This hinged lid covers the battery bay on top of a robotic mower and keeps the 0.38 kg pack, which has no catch, in place even upside down; x runs rearward from the drive axle, y is negative to the left, heights are from the lawn. The deck is at 221 ahead of x 2, at 216 from there to x 67 and at 203 behind x 91, the bay's collar, 84 x 66 mm round x 103, y -100.5, ends at 222, but at 207 in a 40 mm finger notch in each long side, the pack at 226, and a console wall stands at y -46; a 3 mm pin, 100 mm long, lies at x 10, height 222.5, fixed in a post 24 mm wide at y -98. A sprung latch under the lid, moved by a button with a 7 x 9 mm stem at x 138, y -92, slides 3.5 mm forward to leave a keeper at x 154.5; the lid must open beyond upright, meets sun and hose jets, and is needed 60,000 times a year.

A jet should meet a wall before it meets the bay. The lid is therefore a deep cap, 161 x 101 mm, whose sides come down to 0.3 mm above the deck. At the rear they overlap the bay's collar by almost 19 mm, but at its two finger notches by less than 4 mm.

It is injection moulded in ASA, which stands the sun, with 2.5 mm walls. Two ribs under the top end at 227, 1 mm above the pack, and hold it in when the mower is turned over.

The pin runs through both side walls and two 2.7 mm knuckles beside the post. One side core forms all these 3.3 mm holes in line. A notch of 25 mm clears the post, and the lower front edge is cut back so that the lid can swing past upright.

For the latch, a slot of 10.5 x 9.5 mm gives the button's stem its 3.5 mm of travel, and a small rib seats the spring.

The part in CadQuery (millimetres):

```python
"""Battery lid."""

import math
import cadquery as cq

THIN = 2.5
DRAFT = 1
RIB_DRAFT = 0.6
GAP = 0.3  # between covers
FAR = 500  # beyond every piece
LEDGE_Z = 216
REAR_DECK_Z = 203
BONNET_FOOT, BONNET_TOP = (-200, 161), (-52, LEDGE_Z)
LEDGE_SIDE_VIEW = [(-200, 0), BONNET_FOOT, (*BONNET_TOP, 30), (67, LEDGE_Z, 6), (91, REAR_DECK_Z, 6), (FAR, REAR_DECK_Z), (FAR, 0)]
HINGE_X = 10
HINGE_Z = 222.5
HINGE_Y = -98
HINGE_D = 3
PEDESTAL_W = 24
KEEPER_AT = (154.5, -92)
LID_PLAN = [(4.5, -149, 5), (142, -149, 10), (166, -122, 10), (166, -72, 10), (148, -48, 8), (4.5, -48, 5)]
LID_TOP_Z = 238
LID_BROW = [(4, 227), (34, 238)]
LATCH_X = 138
LATCH_TRAVEL = 3.5
PACK_SIZE = (76, 50, 118)
PACK_Z = 108


def outline(sketch, points, inset=0):
    """Draws a polygon of (x, y, corner radius), moved inward by inset."""
    corners = [(cq.Vector(p[0], p[1]), p[2] if len(p) > 2 else 0) for p in points]
    if sum(a.cross(b).z for (a, _), (b, _) in zip(corners, corners[1:] + corners[:1])) < 0:
        corners.reverse()
    for k, (p, r) in enumerate(corners):
        come = (p - corners[k - 1][0]).normalized()
        go = (corners[(k + 1) % len(corners)][0] - p).normalized()
        left = (cq.Vector(-come.y, come.x) + cq.Vector(-go.y, go.x)).normalized()
        half = math.atan2(come.cross(go).z, come.dot(go)) / 2
        side = math.copysign(1, half)
        p = p + left * (inset / math.cos(half))
        r = r and max(r - side * inset, 0.4)
        reach = r * math.tan(abs(half))
        start, end = p - come * reach, p + go * reach
        middle = p + left * (side * r * (1 / math.cos(half) - 1))
        sketch = sketch.lineTo(start.x, start.y) if k else sketch.moveTo(start.x, start.y)
        if r:
            sketch = sketch.threePointArc((middle.x, middle.y), (end.x, end.y))
    return sketch.close()


def taper(height, draft=DRAFT):
    return abs(height) * math.tan(math.radians(draft))


def rib(a, b, thick, root, tip, draft=RIB_DRAFT):
    """A straight drafted rib from a to b."""
    length = math.dist(a, b)
    narrowing = 2 * taper(tip - root, draft)
    plane = cq.Plane(
        origin=((a[0] + b[0]) / 2, (a[1] + b[1]) / 2, root),
        xDir=(b[0] - a[0], b[1] - a[1], 0),
        normal=(0, 0, 1),
    )
    return (
        cq.Workplane(plane)
        .rect(length, thick)
        .workplane(offset=tip - root)
        .rect(length - narrowing, thick - narrowing)
        .loft(ruled=True)
    )


LID_CEILING = LID_TOP_Z - THIN
LATCH_Y = KEEPER_AT[1]
LATCH_SPRING = (LATCH_X - 24, LATCH_X - 10, LID_CEILING - 3)  # from x, to x, height
LATCH_POST = (7, 9)


def lid_form(wall):
    """The drafted lid with its bevelled top and sloping brow, a wall's thickness inside."""
    bottom, top = REAR_DECK_Z - 1, LID_TOP_Z - wall
    bevel = 5 - wall / 2
    knee = top - bevel
    lean = taper(knee - bottom, 1.5)
    steps = [(bottom, wall), (knee, wall + lean), (top, wall + lean + bevel)]
    body = cq.Solid.makeLoft(
        [outline(cq.Workplane("XY", origin=(0, 0, z)), LID_PLAN, inset).val() for z, inset in steps],
        True,
    )

    (x0, z0), (x1, z1) = LID_BROW
    brow = cq.Plane(origin=(x0, 0, z0), xDir=(x1 - x0, 0, z1 - z0), normal=(z0 - z1, 0, x1 - x0))
    above = cq.Workplane(brow).workplane(offset=-wall).rect(2 * FAR, 2 * FAR).extrude(FAR)
    return cq.Workplane(obj=body).cut(above)


room = lid_form(THIN)
# seat of the latch's spring
room = room.cut(rib((LATCH_SPRING[0] - 0.8, LATCH_Y - 2.2), (LATCH_SPRING[0] - 0.8, LATCH_Y + 2.2), 1.6, LID_TOP_Z - 1, LID_CEILING - 5))
# knuckles
for y in (HINGE_Y - PEDESTAL_W / 2 - 1.5, HINGE_Y + PEDESTAL_W / 2 + 1.5):
    room = room.cut(rib((HINGE_X - 5, y), (HINGE_X + 7, y), 4, LID_TOP_Z - 1, LEDGE_Z))
# hold the pack down
for x in (76, 94):
    room = room.cut(rib((x, -126), (x, -70), 1.6, LID_TOP_Z - 1, PACK_Z + PACK_SIZE[2] + 1))

ledge = outline(cq.Workplane("XZ", origin=(2, 0, 0)), LEDGE_SIDE_VIEW, -GAP).extrude(FAR, both=True)
hinge_relief = (
    cq.Workplane("XZ")
    .polyline([(0, LEDGE_Z), (0, HINGE_Z + 1), (HINGE_X + 1, LEDGE_Z)])
    .close()
    .extrude(FAR, both=True)
)
pedestal_opening = rib((HINGE_X - 12, HINGE_Y), (HINGE_X + 8, HINGE_Y), PEDESTAL_W + 1, LEDGE_Z, LID_TOP_Z, -DRAFT)
latch_slot = (
    cq.Workplane("XY", origin=(LATCH_X - LATCH_TRAVEL / 2, LATCH_Y, LID_CEILING))
    .rect(LATCH_POST[0] + LATCH_TRAVEL, LATCH_POST[1] + 0.5)
    .extrude(THIN)
    .edges("|Z")
    .fillet(1)
)

lid = lid_form(0).cut(room).cut(ledge).cut(hinge_relief).cut(pedestal_opening).cut(latch_slot)

# styling grooves
for a, b in (((56, -66), (78, -84)), ((82, -85), (122, -85))):
    lid = lid.cut(rib(a, b, 1.2, LID_TOP_Z - 0.5, LID_TOP_Z + 1, -10))

hinge_hole = (
    cq.Workplane("XZ", origin=(HINGE_X, 0, HINGE_Z))
    .circle((HINGE_D + 0.3) / 2)
    .extrude(FAR, both=True)
)

result = lid.cut(hinge_hole)
```
